A lip seal keeps wet garnet mist out of the wrist reducer of a waterjet cutting head. It would soon cut a groove in the aluminium flange that turns inside it, so please design the running surface that goes between them.

Measure from the flange's shoulder:
- The flange's neck is 42.04 js6 and 4.5 mm long. At its end the flange bears on the reducer's output face, and nothing may hold these two apart.
- The seal is made for a 45 mm shaft. Its lip touches 1.6 mm from the shoulder.
- At assembly the flange is pushed into the seal with its neck end first.

The joint swings 90 degrees each way, at up to 360 degrees/s. Drag from the lip must not turn the piece on the neck. We build 200 heads a year, with one in each.

Garnet that gets as far as the lip grinds whatever turns under it. The sleeve is therefore 440C, which hardens and still resists rust. It is turned, hardened, then ground.

- **Fit:** the bore is 42 H6, so the neck is 0.016 to 0.048 mm larger. That grips without a key or glue. The tightest pair stretches the sleeve with at most 0.048 / 42 x 200 GPa = 230 MPa.
- **Wall:** 1.5 mm, which is what neck and seal leave.
- **Length:** 4.3 mm on a 4.5 mm neck. The sleeve stops 0.2 mm short of the reducer, so the flange seats on its own face.
- **Lead-in:** the leading end tapers by 0.5 mm in radius over 1.2 mm and opens the lip without cutting it. This leaves 3.1 mm of full diameter, and the lip runs near its middle.
- **Bore:** a 0.3 mm chamfer at the shoulder end starts it on the neck.

The model, in CadQuery:

```python
"""Wear sleeve."""

import cadquery as cq

LEAD_IN = 0.5
A_SEAL = (45, 52, 4)
WEAR_BORE = 42
WEAR_L = 4.3

inside, r = WEAR_BORE / 2, A_SEAL[0] / 2
sleeve = (
    cq.Workplane("XZ")
    .polyline([
        (inside + 0.3, 0),
        (r, 0),
        (r, WEAR_L - 1.2),
        (r - LEAD_IN, WEAR_L),
        (inside, WEAR_L),
        (inside, 0.3),
    ])
    .close()
    .revolve(360, (0, 0, 0), (0, 1, 0))
)

result = sleeve
```
